Four of these hang a drone's control board and, below it, its 17 g video transmitter from a plate. Depths run down from the plate's underside.

1. The board is 1.6 mm thick, underside at depth 4.1. It floats on silicone grommets: bore 3 mm, 4.8 mm across, 6 mm long when free, to be squeezed to 5.5 mm, of which 1.4 mm lies under the board.
2. The transmitter must not hang on the grommets. It has pockets 5.2 mm across whose floors lie at depth 9.5.
3. M2 screws come from both sides: 4.0 mm past the plate, and 3.0 mm past the pocket's floor.
4. In a hard knock, about 230 m/s², each part carries 1 N sideways, 14 mm below the plate.
5. Indoor air, some warmth from the board.
6. 4,800 a year.

Board and transmitter want opposite things: one soft, the other firm. A stepped post gives both.

Its 3 mm barrel passes through the grommet and is screwed hard against the plate, so the transmitter's weight never reaches the silicone. The barrel is 5.5 mm long, which squeezes the 6 mm grommet by 0.5 mm, always the same however hard the screw is pulled. Below it a head, 4.8 mm across and 4 mm long, carries the grommet's whole face and enters the transmitter's pocket with 0.2 mm a side.

Overall length is 9.5 mm. It is drilled through at 1.6 mm and threaded 4.6 mm from each end, beyond either screw's reach.

The thread leaves only 0.5 mm of wall in the barrel, so the post is turned in 7075-T6. The knock bends it with 14 N mm over 2.1 mm³, about 7 MPa.

The model, in CadQuery:

```python
"""Stack post. Its barrel passes through a grommet and is screwed hard against the top plate; its head carries the grommet and seats in the transmitter. z = 0 is the head's end, on the pocket's floor; z runs up to the plate's underside at 9.5."""

import cadquery as cq

M2 = 2.0
M2_CORE = 1.6
HEAD_H = 1.0
PLATE_T = 2.0
POST_L = 22.0
GUARD_Z = HEAD_H
POST_Z = GUARD_Z + PLATE_T
PLATE_Z = POST_Z + POST_L
LEAD_IN = 0.15
VTX_H = 13.0
VTX_LIFT = 1.5
VTX_Z = POST_Z + VTX_LIFT
VTX_SEAT = 2.0
BOARD_Z = 20.9
GROMMET_D, GROMMET_FOOT, BARREL_D, STACK_THREAD = 4.8, 1.4, 3.0, 4.6
STACK_Z = VTX_Z + VTX_H - VTX_SEAT
STACK_L, STACK_HEAD = PLATE_Z - STACK_Z, BOARD_Z - GROMMET_FOOT - STACK_Z

post = (
    cq.Workplane("XY")
    .circle(GROMMET_D / 2)
    .extrude(STACK_HEAD)
    .faces(">Z")
    .workplane()
    .circle(BARREL_D / 2)
    .extrude(STACK_L - STACK_HEAD)
    .faces("<Z or >Z")
    .edges()
    .chamfer(LEAD_IN)
)
for end in (">Z", "<Z"):
    post = post.faces(end).workplane(origin=(0, 0, 0)).hole(M2, STACK_THREAD)
post = post.faces(">Z").workplane(origin=(0, 0, 0)).hole(M2_CORE)

result = post
```
